- Job: closes the opening in the back of a robot's torso through which technicians reach fuses and 48 V plugs.
- Datum: centre of the opening, on the outer face of the torso's flat back plate; x across, z up.
- Opening: 124 wide, 76 high, corners of radius 8.
- The back plate has M4 threads at x ±70, z ±28.
- Room on the plate: weld scallops begin at x ±84, screw heads at z +58, and a socket flange at z −73.
- Load: a hand leaning on it. It must not be possible to reach live parts with it shut.
- Indoors; opened a few times a year with a hand tool.
- 10 a year.

This is a flat cover over a flat plate, so it needs no bends and no frame. I cut it by laser from 2.28 mm 6061 sheet and paint it. It weighs about 90 g.

The plate is 154 × 92 mm. It laps the opening by 15 mm at each side, which gives the screws at x ±70 a full 7 mm to the edge, and by 8 mm above and below. That keeps it 7 mm clear of the weld scallops. The corners are rounded to 6 mm, so that they don't scratch hands.

Four 4.5 mm holes take M4 screws with play for a welded back plate. Hinges or a latch would add pieces to a door that is seldom opened.

The model, in FreeCAD:

```python
"""Service door. Heights are from the floor: the centre of the opening is at z = 1118.
The door's outer face is y = 0, and its inner face lies on the back plate at y = 2.28."""

import FreeCAD as App
import Part
from FreeCAD import Vector

CLEAR = {2: 2.4, 2.5: 2.9, 3: 3.4, 4: 4.5, 5: 5.5, 6: 6.6, 8: 9}
BACK_T = 2.28
Y = Vector(0, 1, 0)

DOOR = dict(x=62, z0=1080, z1=1156, screws=[(x, z) for x in (-70, 70) for z in (1090, 1146)])  # the way to the fuses, the power board and its plugs

door = Part.makeBox(
    2 * (DOOR["x"] + 15),
    BACK_T,
    DOOR["z1"] - DOOR["z0"] + 16,
    Vector(-DOOR["x"] - 15, 0, DOOR["z0"] - 8),
)
corners = [e for e in door.Edges if abs(e.Length - BACK_T) < 1e-6]
door = door.makeFillet(6, corners)

holes = [Part.makeCylinder(CLEAR[4] / 2, BACK_T + 2, Vector(x, -1, z), Y) for x, z in DOOR["screws"]]
door = door.cut(holes)

result = door
Part.show(result)
```
